Job: stop air at up to 1.0 MPa from crossing between the two sides of a fixed block in a rotary actuator's chamber. The ring goes round the block in one radial plane.

From the shaft axis and mid-height:
- Outer wall at 16.5 mm radius, floor and roof 15.5 mm either way, with 2 mm corners between them.
- At mid-height the outer wall steps back 0.3 mm, tapering off over 1.1 mm above and below.
- The inner wall is a ground steel hub of 5 mm radius that swings 270°. Rubber rings at its ends fill it up to floor and roof, so the corners there are square.
- The block's groove is 2.1 mm wide, and its floor lies 1.75 mm inside all four walls, with 0.5 mm corners.

It is fitted by hand over the block, which then slides down between hub and bore. Greased, 5 to 60 °C, 20,000 a year.

A stock O-ring would round off the square corners at the hub and leave a leak there. I mould a four-sided ring in nitrile rubber, which stretches over the block and seals from either side.

It stands 0.2 mm beyond the chamber's walls and 0.05 mm into the groove's floor. That makes 2.0 mm of rubber in 1.75 mm of room, a squeeze of 12.5%. At 1.6 mm wide in a 2.1 mm groove, it has room to spread.

The outer edges are rounded by 0.6 mm, so a narrow crown does the sealing and drags less on the moving hub. At the bore the ring follows the chamber's rounded corners. At the hub its two corners are mitred, so the crown presses right into the square ones.

At mid-height the outer side swells to fill the vee at the seam. The tip is rounded, so there it stands only 0.145 mm beyond the wall. That makes 2.245 mm of rubber in 2.05 mm of room, a squeeze of 8.7%, the lightest on the ring.

The model, in CadQuery:

```python
"""Stopper seal. A four-sided ring that presses on bore, floor, hub and roof; it is mitred at the hub, to fill the square corners there."""

import cadquery as cq

bore_d = 33
half_depth = 15.5
bore_corner_r = 2
bore_lead = (0.3, 1.1)  # across and along, 15 degrees; the seal swells to fill the vee that this leaves at the seam between the body's two halves
hub_d = 10  # bare and ground: the stopper seal runs on it
swell_r = 1.5  # rounds the swell at the seam
seal_w = 1.6
seal_r = 0.6
seal_squeeze = 0.2  # against the chamber
seal_grip = 0.05  # against the groove's floor
groove_h = 1.75  # from the chamber's walls
groove_corner_r = 0.5
FRONT_SECTION = cq.Plane(origin=(-seal_w / 2, 0, 0), xDir=(0, -1, 0), normal=(1, 0, 0))


def groove_core(depth):
    """What the stopper seal goes round."""
    return (
        cq.Workplane(FRONT_SECTION)
        .center((hub_d + bore_d) / 4, 0)
        .rect((bore_d - hub_d) / 2 - 2 * depth, 2 * (half_depth - depth))
        .extrude(seal_w)
        .edges("|X")
        .fillet(groove_corner_r)
    )


across, along = bore_lead
near = hub_d / 2 - seal_squeeze
far, end = bore_d / 2 + seal_squeeze, half_depth + seal_squeeze

seal = (
    cq.Workplane(FRONT_SECTION)
    .polyline([(near, -end), (far, -end), (far, -along), (far + across, 0), (far, along), (far, end), (near, end)])
    .close()
    .extrude(seal_w)
)
seal = seal.edges("|X").edges("<Z or >Z").edges("<Y").fillet(bore_corner_r + seal_squeeze)
seal = seal.edges("|X").filter(lambda e: abs(e.Center().z) < 2 * along).fillet(swell_r)
seal = seal.faces("<X or >X").edges().fillet(seal_r)
seal = seal.cut(groove_core(groove_h + seal_grip))

result = seal
```
